Upper half of a drone's slide-in battery case. Datum: the seam plane; x from the centre line, y from the front end, z up.

The lower half is 34.8 x 77 mm outside, with 1 mm walls and a tongue, 0.5 mm wide and 0.6 high, along the inner half of its rim. The halves are joined for good. Two pouch cells, 32 mm wide, 74 g together, lie from y 10.7 to 74.7 and reach z 8.65, with foam above to z 10.1. An upright circuit board, 31.6 mm wide, stands at y 5.9 to 6.9 and reaches z 9.9. Cells must not strike it; an 8 g landing means 6 N.

On the left wall a USB type C mouth needs y 2.5 to 6.1 up to z 5.1; a lamp shows in front at x −6.6, z 1.3. Below the lamp, the lower half's front wall has a notch for the blade socket, 15.3 mm wide at the seam; the socket's top is at z −2.7. The hull's ceiling is at z 11.25, with a notch 10 mm wide and 1.7 deep on the centre line. The pack must not go in upside down. 100,000 a year.

It encloses lithium cells, so I choose flame-retardant PC-ABS and mould it with 1 mm walls and a 1.5 mm radius round the top edge. It rises 11.1 mm above the seam, which leaves 0.15 mm under the hull's ceiling.

The rim is stepped to take the lower half's tongue, which locates the lid and melts into a shear joint in ultrasonic welding.

Three posts, 1.2 mm wide, stand between board and cells. They back the board and take the cells' 6 N in a hard landing, and the cells' tabs pass between them. Two short ribs hold the board's front face, and two more stop the cells at the rear.

The USB mouth is a notch from the seam. The lamp shows through a round hole in the front wall, which takes the tool's only slide. On top a rib, 1.2 mm wide and 1.5 high, passes the hull's notch. With the pack upside down it would meet solid hull.

The lid also closes the front. With a plain rim, a slot 15 mm wide and 2.7 mm high would stay open over the blade socket, and a key in the same pocket could reach the live board and short it. So an apron, 14.8 mm wide and 0.8 mm thick, reaches down from the front wall into the lower half's notch, and ends at z −2.4, 0.3 mm above the socket. A notch for the lamp would cut the apron open again; its hole is 1.5 mm across, too small for a key.

CAD program (CadQuery, mm):

```python
"""Battery lid; the tray is the lower half of the case. The seam plane lies at z = 35.5 and the front end at y = -25.3; +x is the left."""

import math
import cadquery as cq

THIN = 1.0
DRAFT = 1.0
PIN_DRAFT = 0.6
SHUT_OFF = 3
CORNER = 0.5
TAIL_Y = 52.3
BLADE_Z = 30
CELL, CELL_Y, WELD_STEP = (32, 64, 9), -14.6, 0.6
PACK_HALF = 17.4
PACK_Y = -25.3
PACK_SEAM = 35.5
PACK_TOP = 46.6
PACK_BOARD = (31.6, 19, 1.0)
PACK_BOARD_Y = -18.4
CHARGE_LAMP, LAMP_HOLE = (-6.6, 36.8), 1.5  # the hole is too small for a key
KEY_RIB = (1.2, 1.5, 20)


def slope(degrees):
    return math.tan(math.radians(degrees))


def outline(width, length, radius, inset):
    """A sketch of an oblong, moved inward by inset."""
    sketch = cq.Sketch().rect(width - 2 * inset, length - 2 * inset)
    return sketch.vertices().fillet(radius - inset).reset() if radius else sketch


def pad(x0, x1, y0, y1, z0, z1, radius=0, inset=0.0, draft=DRAFT):
    """Extrudes an oblong from z0 to z1, narrowing by the draft on the way."""
    start = outline(x1 - x0, y1 - y0, radius, inset)
    end = outline(x1 - x0, y1 - y0, radius, inset + abs(z1 - z0) * slope(draft))
    return (
        cq.Workplane("XY", origin=((x0 + x1) / 2, (y0 + y1) / 2, z0))
        .placeSketch(start, end.moved(cq.Location(cq.Vector(0, 0, z1 - z0))))
        .loft(ruled=True)
    )


PACK_PLAN = (-PACK_HALF, PACK_HALF, PACK_Y, TAIL_Y - 0.6)
PACK_RADIUS = 2
SOCKET = (14, 5.6)
USB_Z, USB = PACK_SEAM + 0.4, (3.6, 9.4)  # USB type C; the pack is charged out of the craft

# The bare half, with an even wall round its edges
inside = PACK_TOP - THIN
shell = (
    pad(*PACK_PLAN, PACK_SEAM, PACK_TOP, radius=PACK_RADIUS, draft=PIN_DRAFT)
    .faces(">Z").edges().fillet(CORNER + THIN)
)
room = (
    pad(*PACK_PLAN, PACK_SEAM, inside, radius=PACK_RADIUS, inset=THIN, draft=PIN_DRAFT)
    .faces(">Z").edges().fillet(CORNER)
)
lid = shell.cut(room)

# The tray's tongue locates the lid and is its shear joint, drawn as it is after ultrasonic welding
lid = lid.cut(pad(*PACK_PLAN, PACK_SEAM, PACK_SEAM + WELD_STEP, radius=PACK_RADIUS, inset=THIN / 2, draft=0))

# Three posts back the board, and keep the cells off its pins in a crash; the tabs pass between them
for x in (-12.6, 0, 12.6):
    lid = lid.union(
        pad(x - 0.6, x + 0.6, PACK_BOARD_Y + 0.05, CELL_Y - 0.5, inside, PACK_SEAM + WELD_STEP + 0.2, draft=0.5)
    )

# The slots of the board
board_front = PACK_BOARD_Y - PACK_BOARD[2]
for x0, x1 in ((12.5, PACK_HALF - 0.6), (0.6 - PACK_HALF, -12.5)):
    lid = lid.union(pad(x0, x1, board_front - 1.1, board_front - 0.05, inside, inside - 1.6, draft=0))

# The stops of the cells
for x in (-8, 8):
    lid = lid.union(
        pad(x - 0.55, x + 0.55, CELL_Y + CELL[1] + 0.2, TAIL_Y - 1.2, inside, PACK_SEAM + 2.5, draft=PIN_DRAFT)
    )

# Notch from the seam: the mouth of the USB type C socket
y = board_front + 0.2
lid = lid.cut(
    pad(PACK_HALF - 1.3, PACK_HALF + 1, y - USB[0], y, USB_Z + USB[1] / 2, PACK_SEAM - 1, draft=-SHUT_OFF)
)

# An apron fills the tray's notch over the blade socket, so that no key reaches the board
half = SOCKET[0] / 2 + 0.4
lid = lid.union(
    pad(-half, half, PACK_Y + 0.1, PACK_Y + THIN - 0.1, PACK_SEAM + 1, BLADE_Z + SOCKET[1] / 2 + 0.3, draft=PIN_DRAFT)
)

# The charge lamp's hole; a slide forms it
lid = lid.cut(
    cq.Workplane("XZ", origin=(CHARGE_LAMP[0], PACK_Y, CHARGE_LAMP[1]))
    .circle(LAMP_HOLE / 2)
    .extrude(1.5, both=True)
)

lid = lid.union(
    pad(
        -KEY_RIB[0] / 2, KEY_RIB[0] / 2, PACK_Y + CORNER + THIN + 0.2, PACK_Y + KEY_RIB[2],
        PACK_TOP, PACK_TOP + KEY_RIB[1],
    )
)

result = lid
```
